The rear bearing of a servo motor has to be held in its end shield from behind. Design the piece that does it; 50,000 a year.

- Bearing 6202: the outer ring is 35 mm outside and its steel face begins at 29.4. Seal and inner ring must stay free. Its face, the datum, stands 0.2 mm proud of the shield.
- Shield: three M3 threads at radius 21, 120 degrees apart.
- Load: 260 N pushing the bearing out, from 150 N on the shaft and 110 N of preload.
- A circlip reaching to radius 10.8 turns just behind the bearing's face. A 22 mm hub turns 3 mm behind it, and a 36 mm disc 5 mm behind.
- An encoder ring with a bore of 51.9 mm surrounds the place. Midway between the screws three posts reach in from it to radius 21.2, starting 1 mm behind the bearing's face.
- It runs dry at up to about 100 C.

A flat plate is enough, so I stamp it from 2 mm S355: pierce the holes, then blank the outline, tumble and zinc plate. Two millimetres leave 3 mm to the turning disc. The screws need low heads, as they stand close beside the disc's edge: a pan head, 2.4 mm high, ends 0.6 mm short of the disc's face, and a cap head, 3 mm high, would come level with it.

The 30 mm bore lies just outside the inner edge of the ring's steel face, so the plate bears on the ring alone and clears seal and circlip. Between the screws the edge draws in to about radius 19.5, clear of the encoder ring's posts and still past the bearing ring's 17.5, so the ring is covered all round. At the screws three lobes, with their corners at radius 25.5, reach out to about 25.2 mm and leave 0.7 mm to the encoder ring. The plate can shift 0.2 mm on its screws, so 0.5 mm remains for the tolerances of blanking and threads. Corners at radius 26 would leave only 0.25 mm before that shift, and a lobe could foul the ring.

Each 3.4 mm hole keeps about 2.1 mm of metal outside it, more than the thickness, which suits piercing. The load comes to 87 N a screw. Because the bearing stands 0.2 proud, tightening the screws presses the plate on the ring before it can touch the shield.

The model, in CadQuery:

```python
"""Bearing retainer."""

from math import cos, hypot, radians, sin
import cadquery as cq

LIP_D = 30
RETAINER_T = 2
RETAINER_R = 21
RETAINER_ANGLE = 30


def polar(r, angle):
    return r * cos(radians(angle)), r * sin(radians(angle))


def corners_at(r):
    """Picks the upright edges at distance r from the axis."""
    return lambda edge: abs(hypot(edge.Center().x, edge.Center().y) - r) < 1e-4


# The lobes end at radius 25.2, clear of the encoder ring's 25.95 even when the plate shifts on its screws
RETAINER = [polar(r, RETAINER_ANGLE + angle + 120 * k) for k in range(3) for r, angle in ((25.5, -13), (25.5, 13), (21, 38), (21, 82))]
RETAINER_SCREWS = [polar(RETAINER_R, RETAINER_ANGLE + 120 * k) for k in range(3)]

retainer = (
    cq.Workplane("XY")
    .polyline(RETAINER)
    .close()
    .extrude(RETAINER_T)
    .edges("|Z")
    .filter(corners_at(25.5))
    .fillet(4)
    .edges("|Z")
    .filter(corners_at(21))
    .fillet(12)
    .faces(">Z")
    .workplane(origin=(0, 0, RETAINER_T))
    .hole(LIP_D)
    .pushPoints(RETAINER_SCREWS)
    .hole(2 * 1.7)
)

result = retainer
```
